Turns a small motor's speed into the first, right-angled step of a toy gearbox. All distances are from the motor's front face.

- Motor shaft: 2 mm, plain, tip at 8.5. A 6 mm boss stands 1.6 out at its root.
- Mating gear: a nylon crown gear with 27 teeth, module 0.5, cut for a 20° pinion with a shift of +0.4. Its teeth lie between 6.85 and 8.05. The step is 3 to 1.
- The hub of that gear begins at 10.25.
- The motor goes in last, with this piece already on it, through a 6.2 mm hole and blind into mesh.
- 9,600 rpm; 0.0039 N m when stalled.
- Quantity: 40,000 a year. Its depth on the shaft must come right without a gauge.

Three to one against 27 teeth means nine. With the shift of 0.4 the tips measure 5.75 across, which passes the 6.2 hole. I mould it in acetal: it runs well on nylon, and the stall force is only 3.9 / 2.25 = 1.7 N, so brass isn't needed.

It is 5 mm long with a closed end 0.8 thick. That end stops on the shaft's tip, so pushing it home sets the depth: the teeth cover 4.3 to 9.3, the whole width of the crown, and stay 0.95 mm clear of its hub.

The bore is 1.98 with three small ribs that the shaft crushes, so the grip doesn't hang on a tight moulding tolerance. A 0.3 lead-in starts it on the shaft. The teeth are chamfered at the closed end, to find the crown gear blind.

The model, in CadQuery:

```python
"""Motor pinion.

z = 0 is its open end, 4.3 from the motor's front face; +z points away from the motor.
"""

from math import acos, cos, pi, radians, sin, tan
import cadquery as cq

TIGHT = 0.02  # interference of a moulded bore, on the diameter; at its crush ribs it is 0.2 in all
CRUSH_H = 0.1
CRUSH_W = 0.4
CRUSH_RIBS = 3
LEAD_IN = 0.3
MODULE, PRESSURE, BACKLASH = 0.5, 20, 0.1
SMALL_PINION = 9
MOTOR_SHIFT = 0.4
MOTOR_PINION_FORM = (SMALL_PINION, MOTOR_SHIFT, 0.85, 1.25)  # teeth; shift, addendum and dedendum in modules
PIN_D = 2
MOTOR_PINION_L, PINION_CAP = 5, 0.8  # its closed end stops on the tip of the motor's shaft


def polar(r, angle):
    return r * cos(angle), r * sin(angle)


def involute(angle):
    return tan(angle) - angle


def half_tooth(teeth, shift, r):
    """Half the angle that an involute tooth spans at radius r."""
    pitch_r, alpha = MODULE * teeth / 2, radians(PRESSURE)
    thickness = MODULE * (pi / 2 + 2 * shift * tan(alpha)) - BACKLASH / 2
    return thickness / (2 * pitch_r) + involute(alpha) - involute(acos(min(pitch_r * cos(alpha) / r, 1)))


def gear_outline(teeth, shift, addendum, dedendum):
    """A spur gear with round roots and one tooth on +x."""
    pitch_r = MODULE * teeth / 2
    root, tip = pitch_r + MODULE * (shift - dedendum), pitch_r + MODULE * (shift + addendum)
    foot = pitch_r * cos(radians(PRESSURE))
    middle = (foot + tip) / 2
    spread, half_middle, half_tip = [half_tooth(teeth, shift, r) for r in (foot, middle, tip)]
    step = 2 * pi / teeth
    gear = cq.Workplane("XY").moveTo(*polar(foot, -spread))
    for k in range(teeth):
        at = k * step
        gear = (
            gear.threePointArc(polar(middle, at - half_middle), polar(tip, at - half_tip))
            .lineTo(*polar(tip, at + half_tip))
            .threePointArc(polar(middle, at + half_middle), polar(foot, at + spread))
            .threePointArc(polar(root, at + step / 2), polar(foot, at + step - spread))
        )
    return gear.close()


def pinion_teeth(form, length):
    """A pinion whose tips are chamfered at the upper end, which slides into mesh."""
    teeth, shift, addendum, _ = form
    end = MODULE * (teeth / 2 + shift + addendum) - LEAD_IN
    cone = cq.Workplane(obj=cq.Solid.makeCone(end + length, end, length))
    return gear_outline(*form).extrude(length).intersect(cone)


def lead_in(d):
    """The chamfer at the mouth of a bore that runs up from z = 0."""
    return cq.Workplane(obj=cq.Solid.makeCone(d / 2 + LEAD_IN, d / 2 - LEAD_IN, 2 * LEAD_IN))


def ribbed_bore(depth):
    """A press seat for a pin, with crush ribs, and a lead-in at its lower end."""
    ribs = (
        cq.Workplane("XY")
        .polarArray(PIN_D / 2, 30, 360, CRUSH_RIBS)
        .ellipse(CRUSH_H, CRUSH_W / 2)
        .extrude(depth)
    )
    return (
        cq.Workplane("XY")
        .circle((PIN_D - TIGHT) / 2)
        .extrude(depth)
        .cut(ribs)
        .union(lead_in(PIN_D - TIGHT))
    )


result = pinion_teeth(MOTOR_PINION_FORM, MOTOR_PINION_L).cut(ribbed_bore(MOTOR_PINION_L - PINION_CAP))
```
